A hand knob clamps two jaws on a key, and this is the post that it pulls on. Heights are from the floor of the vise base, where an M8 thread goes 13.5 mm down.

The lower jaw turns on the post in a 10.2 mm bore. Above it a spring of 12 mm inside diameter surrounds the post from 14.5 to 26.5. The upper jaw has a 10.6 mm bore and its top is at 34.5 with a 2 mm key in place, or 34 with none. On it lies a collar, 3 thick with an 8.2 bore, and then the knob, whose M8 thread is 21 deep with 4 mm of relief beyond.

Operators put 3 N m on the knob. They also back it off four turns to lift the jaws and turn them to another side, and it must stay safely on its thread then. Brass dust gets everywhere. 150 a year.

At 3 N m an M8 thread pulls about 3 / (0.2 × 0.008) = 1.9 kN. The weakest section is the 6.2 mm thread relief: 1,900 / 30 = 63 MPa in tension. With the full 3 N m in torsion the combined stress is near 130 MPa. I choose 42CrMo4, which has ample reserve and threads that last under daily use.

The post is turned and threaded from both ends, 68 mm long. Its 9.96 mm middle is the pivot for the lower jaw and seats with a shoulder on the base's floor. The lower thread goes 13 mm down, just short of the hole's depth. Both threads are right-handed, so a hand that backs off the knob also tries to unscrew the post from the base. The lower thread therefore goes in with thread lock, which must cure before the knob is used. The post has no flats: two M8 nuts locked together on the upper thread turn it home, and then come off.

The pivot ends at 31, below the collar even when no key is in the vise. The upper thread starts at 33.5 and ends at 55. With a key clamped the knob holds 17.5 mm of it, and after four turns, 5 mm up, still 12.5.

The part in CadQuery (millimetres):

```python
"""Clamp stud."""

import cadquery as cq

STUD_D = 10

STUD_FOOT, STUD_L, STUD_TOP = 13, 31, 55
# outline of (radius, place along the axis)
STUD_PROFILE = [(0, -STUD_FOOT), (3.2, -STUD_FOOT), (4, 0.8 - STUD_FOOT), (4, -2.5), (3.1, -2.5), (3.1, 0), (STUD_D / 2 - 0.02, 0), (STUD_D / 2 - 0.02, STUD_L - 0.5), (STUD_D / 2 - 0.52, STUD_L),
                (3.1, STUD_L), (3.1, STUD_L + 2.5), (4, STUD_L + 2.5), (4, STUD_TOP - 0.8), (3.2, STUD_TOP), (0, STUD_TOP)]

result = cq.Workplane("XZ").polyline(STUD_PROFILE).close().revolve(360, (0, 0), (0, 1))
```
